Needed: 2,000 a year of the rear end shield for a servo motor. It carries the floating bearing and houses the position sensor (resolver). Datum: the body's rear face, z positive into the motor; millimetres.

- Body: bore 150, sealed against dust and splashes; one 6 mm dowel, standing 6 out, at 81 above the axis and 20 to the left, seen from behind.
- Four M8 tie rods at radius 85 on the diagonals end behind the shield. Each pulls up to 19 kN through a 16 mm washer.
- Bearing 30 x 62 x 16 at z = 34 to 50, free to slide, with a 3 mm wave spring behind it. Radial load about 500 N.
- Resolver: flange 52.4 across and 6 thick, front face at z = 28, body reaching back to z = 6. It must turn for zeroing; three M3 clamps at radius 34 hold it.
- Its leads leave upward, inside the body, together with two from a temperature sensor in the winding.
- Inside the motor, the winding's end turns and their sensor begin at z = 37, outside radius 47, and the rotor's end ring at z = 55.
- A removable cover closes the rear with four M4 screws at radius 80.
- A blower behind the shield drives cooling air forward between the body's fins, from radius 81 outward.

The shield is a cup that reaches into the motor, with the resolver in its open side and the bearing on its inner end. Walls are thin and the bearing's load is light, so it is die cast in A380, drafted 1.5° on the flange. Register, seats, threads, dowel hole and lead notch are machined afterwards.

A 6 mm flange carries lugs just where rods, cover screws and dowel need them, which leaves the air path between them open. Under a tie rod washer the pressure is 19 kN / 137 mm² = about 140 MPa, below the alloy's yield near 160 MPa.

A 3 mm web separates the two seats. The wave spring bears on its front; the resolver sits 3 mm deep in its rear, so half of the resolver's flange stands proud for the clamps. The hub leaves 5.5 mm round the bearing. A 14 mm notch in the top of the cup lets the leads out inside the sealed space, and an O-ring on the register closes the joint.

The part in build123d (millimetres):

```python
"""Rear shield. z = 0 is the body's rear face, and y is up from the axis.

Stations (..._X) count from the motor's front flange face, 396 in front of the body's rear face.
"""

from functools import cache
from math import cos, radians, sin, tan
from build123d import *

HALF = 96  # half the width of the motor's frame
FLANGE_T = 20
REGISTER_D, REGISTER_PLAY = 150, 0.04  # both shields and the stator sit in this bore
RING_GROOVE_W, RING_GROOVE_DEPTH, RING_GROOVE_AT = 2.65, 1.55, 3  # for O-rings of 2 mm cord
LEAD_IN = 0.8
HOUSING_L = 376
TIE_R = 85
TIE_HOLE_D = 9
DOWEL_D = 6
DOWEL_PLAY = 0.03
REAR_DOWEL_AT = (20, 81)
DOWEL_LUG_R = 6.5
HOUSING_X = -FLANGE_T
REAR_X = HOUSING_X - HOUSING_L
REAR_BEARING, REAR_BEARING_X = (30, 62, 16), -346  # 6206, floating
RESOLVER_X = -368
REAR_CLIP_X = REAR_BEARING_X - REAR_BEARING[2]
RESOLVER_D = 52.4
RESOLVER_SEAT_DEPTH = 3
CLAW_R = 34
CLAW_D = 19
SHIELD_R, SHIELD_T, REAR_REGISTER_L, CUP_BORE, TIE_LUG_R = 80, 6, 8, 136, 8
SPRING_H, SHIELD_WEB_BORE, REAR_HUB_D = 3, 44, 73
CUP_TOP = REAR_CLIP_X - SPRING_H - REAR_X
CUP_FLOOR = RESOLVER_X - RESOLVER_SEAT_DEPTH - REAR_X
REAR_HUB_TOP = REAR_BEARING_X + 2 - REAR_X
CABLE_NOTCH_W, CABLE_NOTCH_R, CABLE_NOTCH_Z = 14, 47, 14
COVER_SCREW_R = 80
COVER_LUG_R = 5
DRAFT = 1.5
PITCH = {3: 0.5, 4: 0.7, 5: 0.8, 6: 1, 8: 1.25, 10: 1.5}
CORE_DRILL = {3: 2.5, 4: 3.3, 5: 4.2, 6: 5, 8: 6.8, 10: 8.5}
DRILL_POINT = 140
THREAD_DEPTH = {"tie": 18, "collar": 10.5, "box": 9.5, "plug": 6, "claw": 6, "hood": 12,
                "tail": 13, "lid": 11.5, "board": 9.5, "terminal": 7.5, "earth": 10.5}


def polar(r, angle):
    return r * cos(radians(angle)), r * sin(radians(angle))


def ring_of(r, count, start=0):
    return [polar(r, start + 360 * k / count) for k in range(count)]


def drill_depth(d, thread):
    return thread + 2 * PITCH[d]


TIES = ring_of(TIE_R, 4, 45)
CLAWS = ring_of(CLAW_R, 3, 30)
COVER_SCREWS = ring_of(COVER_SCREW_R, 4)


def turned(points):
    """A solid of revolution about z from its (radius, z) outline."""
    with BuildPart() as body:
        with BuildSketch(Plane.XZ):
            Polygon(*points, align=None)
        revolve(axis=Axis.Z)
    return body.part


@cache
def tapped_hole(d, thread):
    """What drill and tap take away below z = 0."""
    core, depth = CORE_DRILL[d] / 2, drill_depth(d, thread)
    return turned([(0, 0), (d / 2, 0), (d / 2, -thread), (core, -thread), (core, -depth), (0, -depth - core / tan(radians(DRILL_POINT / 2)))])


def disc(r):
    with BuildSketch() as outline:
        Circle(r)
    return outline.sketch


def lug_pair(lug_at, lug_r, turn):
    """Two round-ended lugs, opposite each other."""
    with BuildSketch() as outline:
        SlotCenterToCenter(2 * lug_at, 2 * lug_r, rotation=turn)
    return outline.sketch


def drafted(sketch, z, height, angle, edge_r=0):
    """The sketch at z, drawn up (or down) by height, narrowing by the draft and rounded at its free end."""
    with BuildPart() as body:
        face = sketch.face().moved(Pos(Z=z))
        extrude(face if face.normal_at().Z > 0 else -face, amount=height, taper=angle)
        if edge_r:
            fillet(body.edges().group_by(Axis.Z)[-1 if height > 0 else 0], edge_r)
    return body.part


def register(face, length, way):
    """A shield's register with its O-ring groove and lead-in, as (radius, z) from the face outward."""
    r, groove = (REGISTER_D - REGISTER_PLAY) / 2, REGISTER_D / 2 - RING_GROOVE_DEPTH
    steps = [(r, 0), (r, RING_GROOVE_AT), (groove, RING_GROOVE_AT), (groove, RING_GROOVE_AT + RING_GROOVE_W),
             (r, RING_GROOVE_AT + RING_GROOVE_W), (r, length - LEAD_IN), (r - LEAD_IN, length)]
    return [(radius, face + way * z) for radius, z in steps]


def rear_shield_flange(front, back):
    """The rear shield's flange, with lugs for the tie rods, the cover's screws and the dowel."""
    with BuildPart() as flange:
        add(drafted(disc(SHIELD_R), front, back - front, DRAFT))
        for lug_at, lug_r, turn in ((TIE_R, TIE_LUG_R, 45), (TIE_R, TIE_LUG_R, 135), (COVER_SCREW_R, COVER_LUG_R, 0), (COVER_SCREW_R, COVER_LUG_R, 90)):
            add(drafted(lug_pair(lug_at, lug_r, turn), front, back - front, DRAFT))
        with BuildSketch(mode=Mode.PRIVATE) as dowel_lug:
            SlotCenterPoint([v / 2 for v in REAR_DOWEL_AT], REAR_DOWEL_AT, 2 * DOWEL_LUG_R)
        add(drafted(dowel_lug.sketch, front, back - front, DRAFT))
    return flange.part


def rear_cup_outside():
    """The as-cast outside of the rear shield, from the register's end to the hub's."""
    wall, hub = REGISTER_D / 2 - 2, REAR_HUB_D / 2
    return [(wall, REAR_REGISTER_L), (wall - 1, CUP_TOP - 2), (wall - 3, CUP_TOP), (hub + 2.5, CUP_TOP), (hub + 0.6, CUP_TOP + 2), (hub, REAR_HUB_TOP)]


def rear_cup_inside():
    """The as-cast wall of the resolver's chamber, from the cover's seat to the floor."""
    return [(CUP_BORE / 2 - 0.6, -SHIELD_T + 3), (CUP_BORE / 2 - 1.6, CUP_FLOOR - 2.5), (CUP_BORE / 2 - 3.6, CUP_FLOOR - 0.5)]


seat, resolver, web, spot = REAR_BEARING[1] / 2, RESOLVER_D / 2, SHIELD_WEB_BORE / 2, CLAW_R + CLAW_D / 2
with BuildPart() as shield:
    add(rear_shield_flange(0, -SHIELD_T))
    add(turned([(0, 0), *register(0, REAR_REGISTER_L, 1), *rear_cup_outside(), (0, REAR_HUB_TOP)]))
    # cover's seat, resolver's chamber and seat, bearing seat H7
    add(turned([(0, -SHIELD_T), (CUP_BORE / 2, -SHIELD_T), (CUP_BORE / 2, -SHIELD_T + 3), *rear_cup_inside(),
                (spot, CUP_FLOOR - 0.5), (spot, CUP_FLOOR), (resolver + 0.4, CUP_FLOOR), (resolver, CUP_FLOOR + 0.4),
                (resolver, CUP_FLOOR + RESOLVER_SEAT_DEPTH), (web, CUP_FLOOR + RESOLVER_SEAT_DEPTH), (web, CUP_TOP),
                (seat, CUP_TOP), (seat, REAR_HUB_TOP - LEAD_IN), (seat + LEAD_IN, REAR_HUB_TOP), (0, REAR_HUB_TOP)]), mode=Mode.SUBTRACT)
    # way for the resolver's and the temperature sensor's leads
    with BuildSketch(Plane.XY.offset(CABLE_NOTCH_Z)):
        with Locations((0, (CABLE_NOTCH_R + HALF) / 2)):
            SlotCenterToCenter(HALF - CABLE_NOTCH_R, CABLE_NOTCH_W, rotation=90)
    extrude(amount=REAR_HUB_TOP, mode=Mode.SUBTRACT)
    with Locations(*TIES):
        Hole(TIE_HOLE_D / 2, SHIELD_T)
    with Locations(*COVER_SCREWS):
        Hole(4 / 2, SHIELD_T)
    with Locations(REAR_DOWEL_AT):
        Hole((DOWEL_D + DOWEL_PLAY) / 2, SHIELD_T)
    with Locations(*[Location((x, y, CUP_FLOOR), (180, 0, 0)) for x, y in CLAWS]):
        add(tapped_hole(3, THREAD_DEPTH["claw"]), mode=Mode.SUBTRACT)

result = shield.part
```
